The mast carries a robot's camera head and chest lidar, and rides up and down just before the tower. Datum: the middle of its mounting screws; heights in mm from there.

- Behind it: a block with four M5 screws, 48 wide and 36 high, which pass through the mast from the front. The leads come through at the datum, in a 16 mm hole.
- Before it, below: a lidar bracket with two M4 threads, 44 apart, at −105.
- Before it, above: a servo holder whose M4 screws come from the front, 44 apart, at 41 and 63.
- The head's leads lie in a loose turn, 38 across, centred at 105. They play up to 230 as the head moves, and must not snag at the sides.
- The tower's covers stand at least 5 farther back than the mast, to both sides of a slot 88 wide. Right behind the mast passes only the tower's fixed top plate, 10 from it.
- A push of 50 N on the head, at 145, does no harm.
- Yearly need: 50.

With only 10 mm to the top plate, a loose turn of leads can't lie behind the mast. They lie in its own thickness instead: a window 44 mm wide, from 78 to 235 mm up, holds the 38 mm turn and gives it room to pay out. The strips at both sides, 15 mm wide, keep the leads from snagging there.

Open at the back, the window would be a hazard. As the lift goes down, the window's upper edge passes the top plate with a gap of 10 mm, where a finger needs 25 mm: a finger put through would be crushed, and leads that bulge out would catch. So a 1.2 mm aluminium sheet of 70 × 175 mm closes the window's back. It is a piece of its own, held by four M2.5 threads in the strips, 59 mm apart, at 80 and 233, and it goes on before the mast is mounted. Its screws are countersunk flush, because the top lidar's guard plate stands 26.5 mm behind the mast: that leaves 25.3 mm behind the sheet, where button heads would leave only 24 mm.

The sheet doesn't cure the mast's own upper edge. As the lift goes up, that edge passes the top plate with the same gap of 10 mm, and crushes a finger laid over it. The top plate's designer is asked to cut its front edge back by 18 mm across the 88 mm slot, and the lift must not run before that is done. The cut leaves 10 + 18 = 28 mm behind the mast, and 28 − 1.2 = 26.8 mm behind the sheet.

That makes the mast 74 mm wide. The servo holder bolts on below the window, so the strips carry none of the head's load. A 50 N push gives 50 × 127 = 6.4 N m just above the mounting screws; in 8 mm plate, less two holes, that is 9 MPa.

8 mm also gives the holder's M4 screws enough thread without nuts. The bracket's screws come from behind and are countersunk.

All features lie in one flat outline, so it is laser-cut from 6061-T6 and drilled in a jig.

The model of the mast, in build123d, without the sheet:

```python
"""Mast. x is across, and y the height above the floor."""

from build123d import *

MAST_T = 8
MAST_W = 74
MAST_Z = (1116, 1502)
MAST_WINDOW = (44, 1335, 1492)
NECK_Z = 1257
NECK_BOLTS = (48, 36)
CHEST_SCREW_Z = 1152
MAST_SCREWS = 44
HOLDER_SCREW_Z = (1298, 1320)
WINDOW_SCREWS = (59, 153)  # M2.5, for the sheet that closes the window's back
Z = Vector(0, 0, 1)
CLEAR = {2.5: 2.9, 3: 3.4, 4: 4.5, 5: 5.5, 6: 6.6, 8: 9}
SUNK_HEAD = {2.5: 4.7, 3: 6.72, 4: 8.96, 5: 11.2, 6: 13.44, 8: 17.92}  # ISO 10642; M2.5: ISO 14581
HOLES = []


def outline(points, plane=Plane.XZ):
    """A sketch through corners (u, v), or (u, v, radius) where they are round."""
    with BuildSketch(plane) as sketch:
        with BuildLine():
            Polyline(*[p[:2] for p in points], close=True)
        make_face()
        for u, v, *radius in points:
            if radius and radius[0]:
                fillet(sketch.vertices().sort_by_distance((u, v, 0))[0], radius[0])
    return sketch.sketch


def rectangle(w, h, radius=0, at=(0, 0), plane=Plane.XY):
    return outline([(at[0] + a * w / 2, at[1] + b * h / 2, radius) for a, b in ((-1, -1), (1, -1), (1, 1), (-1, 1))], plane)


def both(half):
    return (-half, half)


def grid(size, at=(0, 0)):
    return [(at[0] + a, at[1] + b) for a in both(size[0] / 2) for b in both(size[1] / 2)]


def on(way, level, points):
    """Places on a face that looks along way, at that level; points give the two other coordinates, in the order x, y, z."""
    k = [abs(v) for v in way].index(1)
    return [Location(Plane((*p[:k], level, *p[k:]), z_dir=way)) for p in points]


def bore(places, profile):
    """Takes out a round hole of that (diameter, depth) profile under each place."""
    points = [(0, 0, -profile[0][1]), *[(d / 2, 0, -z) for d, z in profile if d], (0, 0, -profile[-1][1])]
    cutter = Solid.revolve(Face(Wire.make_polygon(points)), 360, Axis.Z)
    add([place * cutter for place in places], mode=Mode.SUBTRACT)
    HOLES.extend((place, profile) for place in places)


def drill(places, d, depth):
    bore(places, [(d, 0), (d, depth)])


def countersink(places, d, depth, under=0, heads=SUNK_HEAD):
    """With under, the head lies so far below a round surface."""
    head = heads[d] + 2 * under
    bore(places, [(head + 2 * under, -under), (CLEAR[d], (head - CLEAR[d]) / 2), (CLEAR[d], depth)])


(low, high), (width, sill, lintel) = MAST_Z, MAST_WINDOW
with BuildPart() as mast:
    extrude(rectangle(MAST_W, high - low, 1.5, (0, (low + high) / 2)), MAST_T)
    extrude(rectangle(width, lintel - sill, 4, (0, (sill + lintel) / 2)), MAST_T, mode=Mode.SUBTRACT)
    back = lambda points: on(Z, MAST_T, points)
    drill(back([(0, NECK_Z)]), 16, MAST_T)
    drill(back(grid(NECK_BOLTS, (0, NECK_Z))), CLEAR[5], MAST_T)
    countersink(back([(y, CHEST_SCREW_Z) for y in both(MAST_SCREWS / 2)]), 4, MAST_T)
    drill(back([(y, z) for y in both(MAST_SCREWS / 2) for z in HOLDER_SCREW_Z]), 4, MAST_T)
    drill(back(grid(WINDOW_SCREWS, (0, (sill + lintel) / 2))), 2.5, MAST_T)

result = mast.part
```
